Design the block that joins a robot's thigh to the drive that turns it. All depths are below the drive's output face, which points down.

The output's face is 50 across and turns inside a fixed ring that is flush with it. It has a bore of 25, open 5 deep, and eight M4 threads on a 35 circle, which start 12 deep, the first 22.5 degrees from the front. Three 5 mm dowels on a 40 circle stand 4.8 proud, one at the rear and one 45 degrees to each side of the front. A collar 17 across sticks out 4.5 on the axis, and a lead of 7.2 × 2.6 comes down through it. The lead coils from 48 below the face.

The thigh is a shell in two halves, left and right. Both have 5 mm pin holes 30 to the front and rear of the axis, 23 deep. The outer half also has M5 threads at the same two distances, 9.5 and 36.5 deep. The halves' seats are 30.3 apart, the outer one 15 from the axis. M3 screws, 4 deep, also enter from the inner side and the rear.

The hip can put 150 N m of bending into the joint, fore and aft or sideways, and the drive 60 N m of twist. 2,000 a year, the same for both legs.

Everything meets in a small block full of holes, and it carries 150 N m, so it is milled from 7075. Its holes enter from five sides, so it takes a five-axis machine to do it in two set-ups.

A round of 50 mm takes the drive's screws, and two lugs reach out to 36 mm for the thigh. The lugs are 30 mm thick, 0.3 less than the halves' distance. Only a step of 48 × 1 touches the output, so the lugs pass the fixed ring 1 mm away. The block ends 43 below the face, clear of the coiled lead.

A pilot of just under 25 × 3.5 centres it on the output. The dowel holes are 5.1, so the hub slips on by hand. The M4 screws go in from below, with their heads sunk until 7 mm of metal is left under them. A bore of 19 passes collar and lead.

Four M5 screws run through the lugs into the outer half. If they slipped, the two pins, 60 mm apart, would take 150 / 0.06 = 2.5 kN each. The pins' holes go right through, so one reamed hole locates both halves. Sideways, the 150 N m pulls at two of the screws, 27 mm from the other two: 150 / 0.027 / 2 = 2.8 kN each, under half of the 6 kN or so that an M5 of class 8.8 is tightened to.

The model, in CadQuery:

```python
"""Thigh hub. Sits on the yaw output; both halves of the thigh are pinned to its lugs, and the outer one is bolted to them.

z = 0 is the hip's axis, so the drive's output face lies at z = -135; +x is forward.
"""

import math
import cadquery as cq

PITCHES = {2.5: 0.45, 3: 0.5, 4: 0.7, 5: 0.8, 16: 1}
CLEARANCE = {2.5: 2.9, 3: 3.4, 4: 4.5, 5: 5.5}
HEAD_ROOM = {2.5: 5, 3: 6, 4: 7.5, 5: 9}
LEAD_IN = 0.4
PILOT, INNER_PCD, PIN_PCD = 25, 35, 40
PILOT_H = 3.5
PILOT_PLAY = 0.02
PLATE_Z = (-61.5, -66)
PIN_ANGLES = (0, 135, 225)
PIN_PROUD = 4.8
DOWEL_HOLE = 5.1
SHORT_PIN = (5, 16)
UNDER_HEAD = 7
BASE_Z = (-57.5, -69)
YAW_Z = BASE_Z[1] + PLATE_Z[1]
THIGH_TOP_SCREW_Z = -139
THIGH_HUB, THIGH_HUB_END, HUB_BOLTS = (50, 36, 15), -178, [(x, z) for x in (-30, 30) for z in (-144.5, -171.5)]
HUB_FLANGE, HUB_BORE, HUB_PINS = 48, 19, [(-30, -158), (30, -158)]


def polar(r, degrees):
    return r * math.cos(math.radians(degrees)), r * math.sin(math.radians(degrees))


def blind_hole(at, way, steps, above=0.6, point=0.18):
    """What a drill takes away: (diameter, depth) steps, then the drill's point."""
    profile, start = [(0, -above)], -above
    for d, depth in steps:
        profile += [(d / 2, start), (d / 2, depth)]
        start = depth
    profile.append((0, start + point * steps[-1][0]))
    body = cq.Workplane("XZ").polyline(profile).close().revolve(360, (0, 0), (0, 1))
    return body.val().moved(cq.Plane(origin=at, normal=way).location)


def tapped(at, way, m, depth):
    """A threaded hole, with its core drilled two pitches deeper."""
    return blind_hole(at, way, [(m, depth), (m - PITCHES[m], depth + 2 * PITCHES[m])])


(round_d, half_x, half_y), pilot = THIGH_HUB, PILOT / 2 - PILOT_PLAY
bottom = cq.Workplane("XY", origin=(0, 0, THIGH_HUB_END))
body_h = YAW_Z - 1 - THIGH_HUB_END

# round body with a lug on either side
lugs = bottom.rect(2 * half_x, 2 * half_y).extrude(body_h).edges("|Z").fillet(1)
hub = (
    bottom.circle(round_d / 2).extrude(body_h)
    .union(lugs)
    .edges("|Z").filter(lambda e: abs(e.Center().x) < round_d / 2 - 1)
    .fillet(6.5)
)

# flange and pilot
spigot = (
    cq.Workplane("XY", origin=(0, 0, YAW_Z - 1))
    .circle(HUB_FLANGE / 2).extrude(1)
    .faces(">Z").workplane()
    .circle(pilot).extrude(PILOT_H)
    .faces(">Z").edges().chamfer(LEAD_IN)
)
hub = hub.union(spigot)
hub = hub.cut(bottom.circle(HUB_BORE / 2).extrude(YAW_Z + PILOT_H - THIGH_HUB_END))

# drive screws, their heads let in from below
drive = bottom.polarArray(INNER_PCD / 2, 22.5, 360, 8)
hub = hub.cut(drive.circle(HEAD_ROOM[4] / 2).extrude(YAW_Z - UNDER_HEAD - THIGH_HUB_END))
hub = hub.cut(drive.circle(CLEARANCE[4] / 2).extrude(YAW_Z - THIGH_HUB_END + 0.6))

# drive pins
for a in PIN_ANGLES:
    x, y = polar(PIN_PCD / 2, 180 + a)
    hub = hub.cut(cq.Workplane(obj=blind_hole((x, y, YAW_Z), (0, 0, -1), [(DOWEL_HOLE, PIN_PROUD + 1)])))

# bolts and pins through the lugs
across = cq.Workplane("XZ")
hub = hub.cut(across.pushPoints(HUB_BOLTS).circle(CLEARANCE[5] / 2).extrude(half_y + 0.6, both=True))
hub = hub.cut(across.pushPoints(HUB_PINS).circle(SHORT_PIN[0] / 2).extrude(half_y + 0.6, both=True))

# shell screws
for at, way, depth in [
    ((0, -round_d / 2, THIGH_TOP_SCREW_Z), (0, 1, 0), 7),
    ((0, round_d / 2, THIGH_TOP_SCREW_Z), (0, -1, 0), 7),
    ((-half_x, 0, THIGH_TOP_SCREW_Z), (1, 0, 0), 6),
]:
    hub = hub.cut(cq.Workplane(obj=tapped(at, way, 3, depth)))

result = hub
```
